A toy for children from three years has three AA cells, 69 g in all, in a bay 44.8 mm wide and 57 mm high, and this door must close it so that only a tool opens it and no fastener comes loose. Measured from the bay's centre on the toy's outer back face, the recess for the door is 46.5 wide, 58.7 high and 1.5 deep, with a 7.5 mm wide extension up to 37.1 above the centre; the bay's lower wall has two windows 5.4 wide at 7.4 either side, open for 1.85 below the bay's edge and 3.6 deep, with free space behind the skin below them. A 2.3 x 10 screw with a 1.6 mm neck enters a boss 33.4 above the centre, where a pocket 7.4 across and 3.3 deep is free, and a retaining washer lies under it; 100,000 doors are made a year.

One screw is enough if the other edge hooks in. Two tabs, 5 wide and 1.4 thick, pass the windows and reach 3.2 mm below the bay's edge, so about 1.3 mm of each lies behind the skin. The door tilts in at the bottom and the screw closes the top.

The plate is 1.5 mm thick to lie flush in its recess. A rib 1.5 deep and 1.2 thick runs along the upper edge, where the single screw leaves the corners unsupported when the cells are thrown against the door.

The screw sits in a cup 7 mm across. Its head rests 2 mm under the surface on a 1.3 mm floor, and the 2.5 mm hole lets the thread through. The washer on the neck behind that floor then keeps the screw on the door. I mould it in ABS, with the outer face and the screw's well in one mould half and the tabs and rib in the other.

CAD program (CadQuery, mm):

```python
"""Battery door, drawn in its place on the toy: the origin is on the floor under the toy's middle, Z is up and +Y points out of its back.
The bay's centre on the outer back face is at (0, 29.5, 90.5)."""

import cadquery as cq

SIDES = (1, -1)
WALL = 1.5
CLEAR_D = 2.5
WELL_R = 2.4
CELL_PITCH = 14.8
BAY_W = 44.8
BAY_L = 57
BAY_Z = 90.5
BACK_Y = 29.5
BAY_LOW, BAY_HIGH, DOOR_Y = BAY_Z - BAY_L / 2, BAY_Z + BAY_L / 2, BACK_Y - WALL
DOOR_LAP, DOOR_SCREW_Z, DOOR_EAR_R, TAB_W, TAB_ROOT, TAB_REACH = 0.7, 123.9, 3.6, 5, 1.7, 3.2
DOOR_SEAT_Y = 27.5
DOOR_CUP_Y = 26.2


def door_plate():
    x, low, high = BAY_W / 2 + DOOR_LAP, BAY_LOW - DOOR_LAP, BAY_HIGH + DOOR_LAP
    ear, top = DOOR_EAR_R, DOOR_SCREW_Z + DOOR_EAR_R
    return (
        cq.Workplane("XZ", origin=(0, DOOR_Y, 0))
        .polyline([(ear, top), (ear, high), (x, high), (x, low), (-x, low), (-x, high), (-ear, high), (-ear, top)])
        .close()
        .extrude(-WALL)
        .edges("|Y and (<X or >X)")
        .fillet(1)
        .edges("|Y")
        .edges(cq.selectors.BoxSelector((-ear - 0.1, DOOR_Y - 1, high - 0.1), (ear + 0.1, BACK_Y + 1, high + 0.1)))
        .fillet(0.8)
        .edges("|Y and >Z")
        .fillet(DOOR_EAR_R - 0.2)
    )


# A rib stiffens the upper edge, and two tabs hook the lower one into the back
inside = cq.Workplane("XZ", origin=(0, DOOR_Y - 1.5, 0))
rib = inside.center(0, BAY_HIGH - 0.95).rect(BAY_W - 3, 1.2).extrude(-1.5)
roots = (
    inside.pushPoints([(side * CELL_PITCH / 2, BAY_LOW + (0.8 - TAB_ROOT) / 2) for side in SIDES])
    .rect(TAB_W, TAB_ROOT + 0.8)
    .extrude(-(WALL + 1.5))
)
tabs = (
    inside.pushPoints([(side * CELL_PITCH / 2, BAY_LOW - TAB_REACH / 2) for side in SIDES])
    .rect(TAB_W, TAB_REACH)
    .extrude(-1.4)
)
cup = (
    cq.Workplane("XZ", origin=(0, DOOR_CUP_Y, DOOR_SCREW_Z))
    .circle(DOOR_EAR_R - 0.1)
    .extrude(-(DOOR_Y - DOOR_CUP_Y))
)

door = door_plate().union(rib).union(roots).union(tabs).union(cup)
door = (
    door.copyWorkplane(cq.Workplane("ZX", origin=(0, BACK_Y, DOOR_SCREW_Z)))
    .cboreHole(CLEAR_D, 2 * WELL_R, BACK_Y - DOOR_SEAT_Y)
)

result = door
```
